- Holds a 0.6 kg safety laser scanner above the corner of a cart's chassis plate.
- Scanner: underside 88 mm above the plate, fixed from above by two M4 screws 88 mm apart through a 4 mm foot. Its 6 mm lead leaves the underside 26 mm inboard of the line between the screws.
- Plate: 8 mm steel, which can be tapped M5. At one of the cart's two scanner corners it is cut open between the fixing points for a moving castor mount, so no foot may stand within 50 mm of the middle. Keep 30 mm above the opening clear.
- The scanner must sit level and stay put on rough floors.
- Indoors; 400 a year.

With the plate cut away under the scanner, a central post has nothing to stand on. A bridge does: a hat section with a foot on each side of the opening, 114 mm over its legs and 88 mm high.

One laser-cut strip of 4 mm S235, bent four times and zinc plated, makes it. The 4 mm gives the scanner's M4 screws their thread directly. The legs' inner faces stand 9 mm outside these screws, which keeps the threads clear of the bends.

The strip is 32 mm wide, so its edge lies 16 mm from the screw line and the lead drops past it with 7 mm to spare. Each foot runs 22 mm outward, with a 5.5 mm hole that a key reaches from above.

Holes are drilled and tapped after bending, so scatter in the bends does not shift the scanner.

The part in CadQuery (millimetres):

```python
"""Scanner bracket. A bridge over the castor."""

import cadquery as cq

CLEAR = {3: 3.4, 4: 4.5, 5: 5.5, 6: 6.6, 8: 9, 10: 11}  # clearance holes, ISO 273
SHELF_T = 8
SHELF_Z = 128
SHELF_TOP = SHELF_Z + SHELF_T
SCANNER_Z = 224
SCANNER_SCREWS = [(-12, -44), (-12, 44)]
BRACKET, BRACKET_T, BRACKET_HOLES = (114, 32, 22), 4, [(-70, 0), (70, 0)]  # span, width, foot


def edges_at(body, *points):
    edges = body.edges("|Y")
    return body.newObject(
        [edges.edges(cq.selectors.NearestToPointSelector((x, 0, z))).val() for x, z in points]
    )


def hat(span, foot, height, t, width):
    """A bridge along x that stands on z = 0, with a foot turned outward at each end."""
    x = span / 2
    half = [(x - t, height - t), (x - t, 0), (x + foot, 0), (x + foot, t), (x, t), (x, height)]
    body = (
        cq.Workplane("XZ")
        .polyline(half + [(-a, b) for a, b in half[::-1]])
        .close()
        .extrude(width / 2, both=True)
    )
    for r, corners in ((2 * t, [(x - t, 0), (x, height)]), (t, [(x, t), (x - t, height - t)])):
        body = edges_at(body, *[(s * a, b) for a, b in corners for s in (-1, 1)]).fillet(r)
    return body


(span, width, foot), height = BRACKET, SCANNER_Z - SHELF_TOP
result = (
    hat(span, foot, height, BRACKET_T, width)
    .copyWorkplane(cq.Workplane("XY", origin=(0, 0, height)))
    .pushPoints(BRACKET_HOLES)
    .hole(CLEAR[5])
    .pushPoints([(y, 0) for _, y in SCANNER_SCREWS])
    .hole(4)
)
```
